Please design the lever that charges the closing spring by hand. Datum: the camshaft's axis, y rearward, z up; x outward from the mechanism plate.

It turns freely on the 11.94 mm camshaft, between a bush at x 2 and a ratchet at x 11.2. It carries the ratchet pawl's 5 mm pin at y/z 13.6/25.6 and a 3 mm spring post at -3.5/34.9. The return spring, 8 mm across and of 0.8 mm wire, hooks in at 19.7/-3.5 with its middle at x 6.2, and pulls toward a post at 26/-48.5 with up to 13 N.

Upright, it rests on a 10 mm stop at -36/124; 70° forward it meets another at -36/-27. Both stops end at x 8.8. The holding pawl's 9 mm stud stands at -13.6/-25.6 and reaches out past the handle. The fascia's slot spans x 0.5 to 12; upright, the handle stays behind its face, y -56.5. A hand pulls forward at z 116 with up to 100 N.

Upright, it also covers the gear guard's window, up to radius 41, from 126° to 160° (0° rearward, 90° up). Indoors, 40 °C; 2,000 a year.

Hub, grip, pawl seat and spring lug lie in one flat shape, so a single moulding in glass-filled PA6 replaces an assembled lever. It is 8.8 mm thick, which leaves 0.4 mm of side play between bush and ratchet. The bore is 12.3 mm.

The grip is 13.5 mm deep, and its front stays 2 mm behind the fascia's face. A solid bar would sink as it cooled, so the lever is cored from one side to a 3 mm floor and 3 mm walls, with 2.5 mm ribs across the grip. The weakest section is the bend below the grip, 12.8 mm wide and 56 mm under the hand: 100 x 56 / 215 = 26 MPa.

The holes for pawl pin and spring post are cored, then drilled to size, because both pins are pressed in. A web 1.7 mm thick runs on beside the neck to a radius of 42 mm, and covers that stretch of the guard's window while the handle is upright.

The spring lug is 3 mm thick, from x 4.7 to 7.7, and has no core. The spring's end loop is only 8 - 2 x 0.8 = 6.4 mm wide inside, so it couldn't go round a lug as thick as the lever, 8.8 mm, and a wider loop would foul the ratchet, 0.2 mm away. A round face 19 mm across in each half of the mould forms the lug's two sides, and takes up to 0.7 mm off the hub beside them.

A thin lug alone wouldn't do, because the spring leans toward the hub as the handle comes forward. At 70° a lug that tapers from the hub would lie in its way up to 9 mm from the hole's middle, while the loop reaches only 7.5 mm. The spring's middle line then passes 13.8 mm from the shaft's axis, so its coils come within 13.8 - 4 = 9.8 mm, and the hub's radius is 11.2 mm. So the lug is only 4 mm wide between its 6 mm eye and the hub, which leaves the coils free from 7.1 mm on, and the spring bends it there with at most 13 x 9 / 8 = 15 MPa. The hub has a flat 9.3 mm from the axis, facing 304° with the handle upright, and no core behind the flat's middle; the 1.8 mm core near its end keeps a wall of 1.3 mm.

The model, in build123d:

```python
"""Handle. The solid's origin lies on the camshaft's axis, in the face toward the mechanism plate (the brief's x 2.2);
its x, y and z are the brief's y, z and x. The sizes below count from a point 30 in front of that axis, 98 under it and 70 inward from the plate."""

import math
from build123d import *

def polar(centre, r, angle):
    return (centre[0] + r * math.cos(math.radians(angle)), centre[1] + r * math.sin(math.radians(angle)))


def heading(a, b):
    return math.degrees(math.atan2(b[1] - a[1], b[0] - a[0]))


def spaced(count, pitch, middle=0):
    return [middle + (k - (count - 1) / 2) * pitch for k in range(count)]


ORIGIN = (0, 0)
DRAFT = 0.6
STUD_D = 10
CAMSHAFT = (30, 98)
POST_D = 3
PAWL_SPAN = 20
RATCHET_FACE = 100
PAWL_R = 29
PAWL_LEAD = 38
PAWL_TAIL = 37
HANDLE_PAWL, HOLDING_PAWL, MOTOR_PAWL = (RATCHET_FACE - PAWL_LEAD + a for a in (0, 180, -60))
HANDLE_X = (72.2, 81)
HANDLE_TOP = 233
HANDLE_RIBS = spaced(4, 23, 172)
HANDLE_NECK, HANDLE_WEB = (42, 126), 35  # radius and angle; the web that runs on from it covers the guard's window
HANDLE_LUG, HANDLE_REST = polar(CAMSHAFT, 20, -10), (-6, 222)
HEAD_Y = -24.5
Y = Plane.XZ


def flat(pivot):
    """The plane of a flat piece that is sketched in (y, z) and has its origin at its pivot."""
    return Plane(origin=(-pivot[0], -pivot[1], 0), x_dir=(1, 0, 0), z_dir=(0, 0, 1))


def outline(*corners):
    """A polygon; a third number rounds that corner."""
    points = [c[:2] for c in corners]
    if sum(a[0] * b[1] - a[1] * b[0] for a, b in zip(points, points[1:] + points[:1])) < 0:
        points.reverse()
    with BuildSketch() as sketch:
        Polygon(*points, align=None)
        for u, v, r in (c for c in corners if len(c) > 2 and c[2]):
            fillet(sketch.vertices().sort_by_distance((u, v, 0))[0], r)
    return sketch.sketch


def rect(u0, u1, v0, v1, r=0):
    return outline((u0, v0, r), (u1, v0, r), (u1, v1, r), (u0, v1, r))


def discs(d, *centres):
    with BuildSketch() as sketch:
        with Locations(*(centres or [ORIGIN])):
            Circle(d / 2)
    return sketch.sketch


def arm(*eyes):
    """Rounds (point, radius), each joined to the next by their tangents: a lever, link or slot."""
    with BuildSketch() as sketch:
        for (a, ra), (b, rb) in zip(eyes, eyes[1:]):
            way, off = heading(a, b), math.degrees(math.acos((ra - rb) / math.dist(a, b)))
            with BuildLine():
                ThreePointArc(polar(a, ra, way + off), polar(a, ra, way + 180), polar(a, ra, way - off))
                Line(polar(a, ra, way - off), polar(b, rb, way - off))
                ThreePointArc(polar(b, rb, way - off), polar(b, rb, way), polar(b, rb, way + off))
                Line(polar(b, rb, way + off), polar(a, ra, way + off))
            make_face()
    return sketch.sketch


def sector(centre, r, start, end):
    with BuildSketch() as sketch:
        with BuildLine():
            ThreePointArc(*(polar(centre, r, a) for a in (start, (start + end) / 2, end)))
            Polyline(polar(centre, r, end), centre, polar(centre, r, start))
        make_face()
    return sketch.sketch


def pad(plane, start, end, *sketches, draft=0, edge=0, mode=Mode.ADD):
    """Extrudes sketches from one coordinate to another; with draft they narrow toward the end, and edge rounds the rim there."""
    if plane is Y:
        start, end = -start, -end
    faces = [f if f.normal_at().Z > 0 else -f for sketch in sketches for f in sketch.faces()]
    with BuildPart(mode=Mode.PRIVATE):
        solids = [extrude(f, abs(end - start), taper=draft, mode=Mode.PRIVATE).solid() for f in faces]
    if edge:
        solids = [s.fillet(edge, s.faces().sort_by(Axis.Z)[-1].edges()) for s in solids]
    add([plane.offset(start) * (s if end > start else s.mirror(Plane.XY)) for s in solids], mode=mode)


def cut(plane, start, end, *sketches, draft=0, edge=0):
    pad(plane, start, end, *sketches, draft=draft, edge=edge, mode=Mode.SUBTRACT)


def pawl_post(angle):
    """Where the spring of the pawl that pivots at that angle is anchored."""
    return polar(polar(CAMSHAFT, PAWL_TAIL, angle), PAWL_SPAN + 1, angle + 112)


front, back, neck = HEAD_Y, HANDLE_REST[0] - STUD_D / 2, polar(CAMSHAFT, *HANDLE_NECK)
t = HANDLE_X[1] - HANDLE_X[0]
posts = polar(CAMSHAFT, PAWL_R, HANDLE_PAWL), pawl_post(HANDLE_PAWL)
lever = outline((front, HANDLE_TOP, 1), (front, 152, 45), polar(polar(CAMSHAFT, 50, 126), 11, 216), polar(CAMSHAFT, 11, 216), CAMSHAFT,
                (*polar(CAMSHAFT, 37, 48), 4), (*polar(CAMSHAFT, 42, 88), 10), (*polar(neck, 11, 36), 10), (back, 158, 8), (back, HANDLE_TOP, 2))
with BuildSketch() as pockets:  # cored on the hidden side, between ribs and bosses
    offset(lever, -3)
    add([discs(18, CAMSHAFT), discs(10, posts[0]), discs(8, posts[1]), *[rect(front, CAMSHAFT[0] - 10, z, z + 2.5) for z in HANDLE_RIBS]], mode=Mode.SUBTRACT)
with BuildSketch() as hub:  # its flat clears the return spring's coils when the handle is forward
    add(discs(22.4, CAMSHAFT))
    add(outline(*[polar(polar(CAMSHAFT, r, 304), w, 34) for r, w in ((9.3, -8), (9.3, 8), (13, 8), (13, -8))]), mode=Mode.SUBTRACT)
with BuildPart() as part:
    pad(flat(CAMSHAFT), t, 0, lever, hub.sketch, arm((CAMSHAFT, 2), (HANDLE_LUG, 2)), discs(6, HANDLE_LUG), draft=DRAFT)
    for face, lug_face in ((t, 5.5), (0, 2.5)):  # the lug is 3 thick, so that the return spring's loop goes round it
        cut(flat(CAMSHAFT), face, lug_face, discs(19, HANDLE_LUG), draft=DRAFT)
    pad(flat(CAMSHAFT), t, t - 1.7, sector(CAMSHAFT, *HANDLE_NECK, HANDLE_NECK[1] + HANDLE_WEB), draft=DRAFT)
    cut(flat(CAMSHAFT), t, 3, pockets.sketch, discs(1.8, *[polar(CAMSHAFT, 8.6, a) for a in (30, 230, 270)]), draft=DRAFT)
    cut(flat(CAMSHAFT), 0, t, discs(12.3, CAMSHAFT), discs(2.2, HANDLE_LUG), draft=DRAFT)
    cut(flat(CAMSHAFT), 0, t, discs(5, posts[0]), discs(POST_D, posts[1]))

result = part.part
```
